- A toy police car needs a rear wing that stands clear of its tail deck. It is for looks, but children will pick the car up by it.
- Measure x rearward from the car's front datum, y from its middle, z from the floor.
- The deck is ABS and has two slots right through it, each x 128.8 to 132.2 and 1.6 mm wide, centred on y ±13.5. Its surface there is at z 55.7, and it falls away toward the tail's end at x 139. Below the slots, 4 mm is free. The slots lie in a recess; outside y ±18 the deck stands higher, about z 58.5 at x 122.
- Two engine covers, y 11 to 17 on each side, reach back to x 121.5, where they are 58 mm above the floor; they must stay visible from above.
- Load: the whole car, 102 g, hung from one wing tip; drops from 1.5 m.
- Indoor use, no maintenance, 300,000 a year at low cost.

The slots fix where it stands; the rest is shape. I make blade and posts as one ABS moulding, which can be cemented into an ABS deck with no screw to show.

The blade is 2 mm thick and about 64 mm wide. Its front edge starts at x 122 to 123, just behind the engine covers. It arches across the car and climbs 1 in 10 toward the tail. Hung from a tip, 1.0 N acts 18 mm outside a post: 18 N mm on a section 11 × 2 mm is about 2.5 MPa, so 2 mm is ample for that. A drop on the tip is far harsher: the car brings 1.5 J, and the blade takes only about 0.02 J before it yields at 40 MPa. The body and the car's tumbling take up part of the rest, but whether the wing survives is open: drop moulded cars on the wing's tip from 1.5 m before production starts.

Each post is about 2.4 mm thick and long in x, where the blade would otherwise rock. Its foot is cut to the deck's surface with 0.1 mm for cement, and a tongue 0.14 mm smaller than the slot goes through the deck. The posts lie in the mould's core and widen toward the blade, so they draw straight out.

The model, in FreeCAD:

```python
"""Wing. The rear wing on two posts, whose feet follow the deck."""

import math

import FreeCAD as App
import Part
from FreeCAD import Vector

GLUE = 0.1  # gap for cement under the posts' feet
SLIP = 0.14
DECK_LINE = [(85, 68.2), (126, 55.9), (140, 55.4)]
POST_Y, TENON = 13.5, (128.8, 132.2, 1.6)
WING = [(123, 0, 150), (122, 31.8, 1.5), (128.6, 32, 3), (133.6, 19, 30), (135.4, 6, 60)]
WING_T, WING_SLOPE = 2, 0.1
REAR_ROWS = (
    (50, 37.4, 56.5, 8, -10, 4.8, 0.02, 0, 0),
    (62, 37.3, 56.5, 8, -10, 4.8, 0.02, 0, 0),
    (76, 37.5, 57, 8, -10, 4.7, 0.02, 0, 0),
    (90, 39, 58.5, 8, -10, 4.9, 0.02, 0, 0),
    (103, 40.5, 60.4, 8, -10, 5.3, 0.02, 0, 0),
    (115, 39.8, 60, 8, -10, 5.5, 0.02, 0, 0),
    (125, 37.2, 58, 8, -10, 5.8, 0.02, 0, 0),
    (132, 33, 55.6, 8, -10, 6.6, 0.02, 0, 0),
    (136, 25.5, 53.4, 8, -10, 7.5, 0.02, 0, 0),
    (138.2, 16, 51.2, 8, -10, 8, 0.02, 0, 0),
    (139.1, 7, 48.5, 8, -10, 8, 0.02, 0, 0),
)
TAIL_RAKE = 0.015
X = Vector(1, 0, 0)
Z = Vector(0, 0, 1)


def spot(axis, u, v, level):
    """A sketch across "x" is drawn in (y, z), across "y" in (x, z), across "z" in (x, y)."""
    return Vector(*{"x": (level, u, v), "y": (u, level, v), "z": (u, v, level)}[axis])


def both(half):
    """An outline that is symmetric about the car's middle, from its half in (x, y)."""
    return [*half, *((x, -y, *r) for x, y, *r in reversed(half) if y)]


def rect(u0, u1, v0, v1, radius=0):
    return [(u0, v0, radius), (u1, v0, radius), (u1, v1, radius), (u0, v1, radius)]


def outline(axis, corners, level, inset=0.0):
    """Lines and arcs through corners (u, v) or (u, v, radius), drawn in by inset all round."""
    points = [Vector(c[0], c[1], 0) for c in corners]
    hand = math.copysign(1, sum(a.cross(b).z for a, b in zip(points, points[1:] + points[:1])))
    ends = []
    for k, corner in enumerate(points):
        come = (corner - points[k - 1]).normalize()
        go = (points[(k + 1) % len(points)] - corner).normalize()
        turn = math.atan2(come.cross(go).z, come.dot(go))
        inward = Z.cross(come + go).normalize() * hand
        p = corner + inward * (inset / math.cos(turn / 2))
        radius = corners[k][2] if len(corners[k]) > 2 else 0
        if radius:
            radius = max(radius - inset * hand * math.copysign(1, turn), 0.1)
            run = radius * math.tan(abs(turn) / 2)
            crown = p + (go - come).normalize() * (radius / math.cos(turn / 2) - radius)
            ends.append([p - come * run, crown, p + go * run])
        else:
            ends.append([p])
    ends = [[spot(axis, p.x, p.y, level) for p in group] for group in ends]
    edges = []
    for k, group in enumerate(ends):
        if len(group) == 3:
            edges.append(Part.Arc(*group).toShape())
        edges.append(Part.LineSegment(group[-1], ends[(k + 1) % len(ends)][0]).toShape())
    return Part.Wire(edges)


def stack(axis, *levels):
    """A faceted solid through (corners, level) or (corners, level, inset)."""
    return Part.makeLoft([outline(axis, *level) for level in levels], True, True)


def prism(axis, corners, start, end, draft=0.0, inset=0.0):
    """The outline run from start to end; it narrows by draft degrees on its way."""
    if draft:
        return stack(axis, (corners, start, inset), (corners, end, inset + abs(end - start) * math.tan(math.radians(draft))))
    return Part.Face(outline(axis, corners, start, inset)).extrude(spot(axis, 0, 0, end - start))


def pair(solid):
    """The solid and its mirror image on the other side of the car."""
    return [solid, solid.mirror(Vector(0, 0, 0), Vector(0, 1, 0))]


def even(rows, count):
    """Rows at even steps, on curves that pass through the given ones and never overshoot them."""
    steps = [math.hypot(b[0] - a[0], max(abs(b[1] - a[1]), abs(b[2] - a[2]))) for a, b in zip(rows, rows[1:])]
    rates = [[(v - u) / h for u, v in zip(a, b)] for a, b, h in zip(rows, rows[1:], steps)]
    slopes = [rates[0], *([2 * p * q / (p + q) if p * q > 0 else 0 for p, q in zip(a, b)] for a, b in zip(rates, rates[1:])), rates[-1]]
    out = []
    for i in range(count):
        s, k = i * sum(steps) / (count - 1), 0
        while k < len(steps) - 1 and s > steps[k]:
            s, k = s - steps[k], k + 1
        t, h = s / steps[k], steps[k]
        out.append([(1 + 2 * t) * (1 - t) ** 2 * a + t * (1 - t) ** 2 * h * p + t * t * (3 - 2 * t) * b + t * t * (t - 1) * h * q
                    for a, b, p, q in zip(rows[k], rows[k + 1], slopes[k], slopes[k + 1])])
    return out


def ring(x, half, top, mid, bottom, fullness, lean, crown, valley):
    """Points round one section, from the keel: widest at mid, leaning in above it, its top crowned or with a valley."""
    points = [Vector(x, 0, bottom)]
    for angle in (-60, -35, -15, 0, 12, 23, 32, 39, 45, 51, 58, 67, 78, 90):
        c, s = math.cos(math.radians(angle)), math.sin(math.radians(angle))
        n = fullness if angle > 0 else 3.2
        reach = (abs(c) ** n + abs(s) ** n) ** (-1 / n)
        u, v = c * reach, s * reach
        rise = v * (top - mid - crown * u * u - valley * max(1 - (u / 0.6) ** 4, 0)) if angle > 0 else v * (mid - bottom)
        points.append(Vector(x, u * (half - lean * rise), mid + rise))
    return points + [Vector(p.x, -p.y, p.z) for p in reversed(points[1:-1])]


def skin(rows, depth=0.0, count=22, rake=0.0):
    """The smooth solid through rows, or the one that lies depth under its surface; rake leans it forward."""
    grid = [ring(*row) for row in even(rows, count)]
    wires = []
    for i, points in enumerate(grid):
        before, after, moved = grid[max(i - 1, 0)], grid[min(i + 1, count - 1)], []
        for j, p in enumerate(points):
            tangent = (points[(j + 1) % len(points)] - p).normalize() + (p - points[j - 1]).normalize()
            along = after[j] - before[j]
            moved.append(p - tangent.cross(along).normalize() * depth)
        if i in (0, count - 1):
            middle = sum(p.x for p in moved) / len(moved)
            moved = [Vector(middle, p.y, p.z) for p in moved]
        moved = [p - X * (rake * (p.z - 30)) for p in moved]
        curve = Part.BSplineCurve()
        curve.interpolate(Points=moved, PeriodicFlag=True, Parameters=[float(j) for j in range(len(moved) + 1)])
        wires.append(Part.Wire([curve.toShape()]))
    return Part.makeLoft(wires, True, False, False, 8)


def rear_skin(depth=0.0):
    return skin(REAR_ROWS, depth, 24, TAIL_RAKE)


def trough(plan, start, draft, floor, grow):
    """A recess in the rear deck: a plan that opens upward, over a sloping floor."""
    above = [*((x, z - grow * 1.05) for x, z in floor), (floor[-1][0], 80), (floor[0][0], 80)]
    return prism("z", plan, start, 78, -draft, -grow).common(prism("y", above, -40, 40))


def deck_trough(grow=0.0):
    return trough(rect(99, 136, -17.6, 17.6), 55, 12, DECK_LINE, grow)


def tenon(grow=0.0, bottom=52.9, top=57):
    return Part.makeBox(
        TENON[1] - TENON[0] + 2 * grow,
        TENON[2] + 2 * grow,
        top - bottom,
        Vector(TENON[0] - grow, POST_Y - TENON[2] / 2 - grow, bottom),
    )


def wing_arch(top, bottom):
    """The arched, tilted layer that the wing is cut from, between two depths under its upper face."""
    rows = [[Vector(108, -45, 57.2 - d), Vector(108, 0, 59.9 - d), Vector(108, 45, 57.2 - d)] for d in (top, bottom)]
    arcs = [Part.Arc(*row).toShape() for row in rows]
    ends = [Part.LineSegment(rows[0][k], rows[1][k]).toShape() for k in (0, 2)]
    return Part.Face(Part.Wire([arcs[0], ends[1], arcs[1], ends[0]])).extrude(Vector(1, 0, WING_SLOPE) * 42)


wing = prism("z", both(WING), 56, 64, 3).common(wing_arch(0, WING_T))
post = stack("z", (rect(127.4, 133.9, POST_Y - 1.1, POST_Y + 1.1, 0.5), 52.5), (rect(125.4, 134.2, POST_Y - 1.3, POST_Y + 1.3, 0.5), 63))
post = post.common(wing_arch(1, 12)).cut(rear_skin(-GLUE).cut(deck_trough(-GLUE)))
wing = wing.fuse(pair(post)).removeSplitter()
wing = wing.fuse(pair(tenon(-SLIP / 2))).removeSplitter()

result = wing
Part.show(result)
```
